Floor of a bench furnace's cabinet, 200 a year. x counts from the cabinet's middle, y from the rear wall's outer face (0.76 sheet), z from the floor's underside. Side covers stand at x ±259.4, the front frame's face at y 365.

M4 screws meet it as follows:
- plinth, from above: (±244, 30), (-244, 333), (244, 305)
- front frame's lip, from below: x -225, 0, 225 at y 357
- rear wall: x ±253 at z 7.5, and x -244 at z 27
- 6 kg transformer, from above: x -243 and -147, y 216 and 300
- potted transformer with its own threads, from below: x -112 and -58, y 200 and 270
- diode and capacitor, from above: (-160, 185), (-171, 76)

A screwdriver passes upward at x 229, y 326 and 340. A cable crosses the rear edge at x -75, z 29.5, in a bush 10.3 across behind the wall. The rear wall has a spare 3.2 pilot hole at x 181, z 24, which goes on through the floor's rear flange. The fan's shroud stands against the rear wall from x -255 to -141, its underside at z 33. Cavity air needs 5000 mm² downward within x 40 to 240, y 60 to 300; the transformer's air needs 800 mm² near (-192, 328).

Most of the work here is holes, so I take 1.21 galvanised sheet, punched on a turret and bent on a brake; 200 a year won't carry a die of its own.

The rear flange is 32.5 high, which leaves 5.5 over the upper wall screw and 0.5 under the fan's shroud. Side flanges of 14 stiffen the side edges. Where a light part or the rear wall is screwed on, a drawn collar makes the thread 2.1 long, three turns of M4. The 6 kg transformer gets pressed-in nuts instead, in 5.4 holes. Plinth, frame and potted transformer bring their own threads and need only 4.5 clearance holes.

Two 10 mm holes let the screwdriver through, and a 14 mm notch in the rear flange clears the cable's bush. Sixty slots of 26 x 5 open about 7500 mm² under the cavity, and eight more open about 1000 mm² beside the transformer.

CAD program (build123d, mm):

```python
"""Base."""

from collections import namedtuple
from build123d import *

PAIR = (-1, 1)
T_WRAP = 0.61
T_SKIN = 0.76
T_BASE = 1.21
Thread = namedtuple("Thread", "d pitch core root")
M4 = Thread(4, 0.7, 3.3, 2.9)
PILOT = 3.2
CLEAR = 4.5
COLLAR_H = 0.9  # drawn collars, tapped M4
CLINCH_HOLE = 5.4
WIDTH = 520
DEPTH = 365
BASE_Z = 42  # the underside's height over the bench; in the x, z places below, z counts from the bench
HALF_IN = WIDTH / 2 - T_WRAP
SIDE_LIP = 11
WRAP_SCREWS = [(-213, 315), (167, 315), (-253, 49.5), (253, 49.5)]  # x, z
BASE_REAR_H = 32.5
BASE_SIDE_H = 14
BASE_SCREW = (-244, 69)  # x, z
BASE_SLOT_L, BASE_SLOT_W, BASE_SLOT_R = 26, 5, 2.4
BAY_SLOTS, EXHAUST_PITCH = [(-227 + 10 * k, 328) for k in range(8)], 20  # x, y
EXHAUST_SLOTS = [(55 + 2 * EXHAUST_PITCH * i, 70 + EXHAUST_PITCH * k) for i in range(5) for k in range(12)]  # x, y
SPARE_HOLES = [(181, 66), (204, 297.5)]  # x, z
FRAME_FLANGE = 14
FRAME_SCREWS = [(x, DEPTH - 8) for x in (-225, 0, 225)]  # x, y
PLINTH_SCREWS = [(s * 244, y) for s, front in zip(PAIR, (333, 305)) for y in (30, front)]  # x, y
TRANSFORMER = (-195, 258)
TRANSFORMER_HOLES = [(x, y) for x in (-48, 48) for y in (-42, 42)]
TRANSFORMER_NUTS = [(TRANSFORMER[0] + x, TRANSFORMER[1] + y) for x, y in TRANSFORMER_HOLES]
FILAMENT = (-85, 235)
FILAMENT_HOLES = [(x, y) for x in (-27, 27) for y in (-35, 35)]
FILAMENT_SCREWS = [(FILAMENT[0] + x, FILAMENT[1] + y) for x, y in FILAMENT_HOLES]
CAPACITOR = (-205, 58)
STRAP_Y = 76
STRAP_REACH = 34
DIODE = (-160, 185)  # x, y
HINGE_X = 254
BRACKET_THROAT = 16
BRACKET_W = 18
BRACKET_X = HINGE_X - BRACKET_THROAT - BRACKET_W / 2
DRIVER_HOLE = 10
HINGE_SCREWS = [(BRACKET_X, y) for y in (326, 340)]  # x, y
CAP_LEAD_HOLE = (-75, 71.5)
CAP_LEAD_NOTCH = 14
X, Y, Z = Vector(1, 0, 0), Vector(0, 1, 0), Vector(0, 0, 1)
CUT = Mode.SUBTRACT
BASE = (Align.CENTER, Align.CENTER, Align.MIN)


def at(x, y, z, up=Z, along=None):
    """A place whose z axis is up and whose x axis is along."""
    return Plane((x, y, z), x_dir=along or (Y if abs(up.X) > 0.9 else X), z_dir=up).location


def block(x0, x1, y0, y1, z0, z1, mode=Mode.ADD):
    with Locations(((x0 + x1) / 2, (y0 + y1) / 2, (z0 + z1) / 2)):
        Box(abs(x1 - x0), abs(y1 - y0), abs(z1 - z0), mode=mode)


def boss(d, length, *places, mode=Mode.ADD):
    with Locations(*(places or [(0, 0, 0)])):
        Cylinder(d / 2, length, align=BASE, mode=mode)


def drill(d, depth, *places):
    boss(d, depth, *places, mode=CUT)


def pad(w, h, r, length, *places, mode=Mode.ADD):
    """A rounded rectangle, extruded from each place."""
    with BuildSketch(*[Plane(Location(p)) for p in places or [(0, 0, 0)]]) as sketch:
        RectangleRounded(w, h, r)
    extrude(sketch.sketch, length, mode=mode)


def flange(start, end, inward, up, height, t):
    """A square bend of inside radius t and its leg. start and end lie on the outside corner; the sheet runs inward from there and the leg up."""
    start, end = Vector(start), Vector(end)
    plane = Plane(start, x_dir=inward, z_dir=inward.cross(up))
    with BuildSketch(plane) as section:
        with Locations((2 * t, 2 * t)):
            Circle(2 * t)
            Circle(t, mode=CUT)
        Rectangle(2 * t, 2 * t, align=Align.MIN, mode=Mode.INTERSECT)
        with Locations((0, 2 * t)):
            Rectangle(t, height - 2 * t, align=Align.MIN)
    extrude(section.sketch, (end - start).length, dir=(end - start).normalized())


def collars(t, *places):
    """Drawn collars, tapped M4; each place is on the face that the screw enters, and looks along the screw."""
    boss(M4.d + t, t + COLLAR_H, *places)
    drill(M4.d, t + COLLAR_H, *places)


def base_collars():
    deck = [DIODE, (CAPACITOR[0] + STRAP_REACH, STRAP_Y)]
    return [at(x, y, T_BASE, -Z) for x, y in deck] + [at(x, T_SKIN, z - BASE_Z, Y) for x, z in (*WRAP_SCREWS[2:], BASE_SCREW)]


t, ear, relief = T_BASE, WIDTH / 2 - SIDE_LIP, 4
with BuildPart() as base:
    block(2 * t - HALF_IN, HALF_IN - 2 * t, relief, DEPTH - 1, 0, t)
    block(-ear, ear, T_SKIN + 2 * t, relief, 0, t)
    flange((-ear, T_SKIN), (ear, T_SKIN), Y, Z, BASE_REAR_H, t)
    for side in PAIR:
        # The rear bend ends short of the corner screws' collars
        block(side * ear, side * (HALF_IN - 1), T_SKIN, T_SKIN + t, 2 * t, BASE_REAR_H)
        flange((side * HALF_IN, relief), (side * HALF_IN, DEPTH - FRAME_FLANGE - 1), X * -side, Z, BASE_SIDE_H, t)
    drill(PILOT, t, at(SPARE_HOLES[0][0], T_SKIN, SPARE_HOLES[0][1] - BASE_Z, Y))
    with Locations((CAP_LEAD_HOLE[0], T_SKIN + t / 2, CAP_LEAD_HOLE[1] - BASE_Z)):
        Box(CAP_LEAD_NOTCH, t, CAP_LEAD_NOTCH, mode=CUT)
    drill(CLEAR, t, *PLINTH_SCREWS, *FRAME_SCREWS, *FILAMENT_SCREWS)
    drill(CLINCH_HOLE, t, *TRANSFORMER_NUTS)
    drill(DRIVER_HOLE, t, *HINGE_SCREWS)
    collars(t, *base_collars())
    # Air passes down into the plinth
    pad(BASE_SLOT_W, BASE_SLOT_L, BASE_SLOT_R, t, *BAY_SLOTS, mode=CUT)
    pad(BASE_SLOT_L, BASE_SLOT_W, BASE_SLOT_R, t, *EXHAUST_SLOTS, mode=CUT)

result = base.part
```
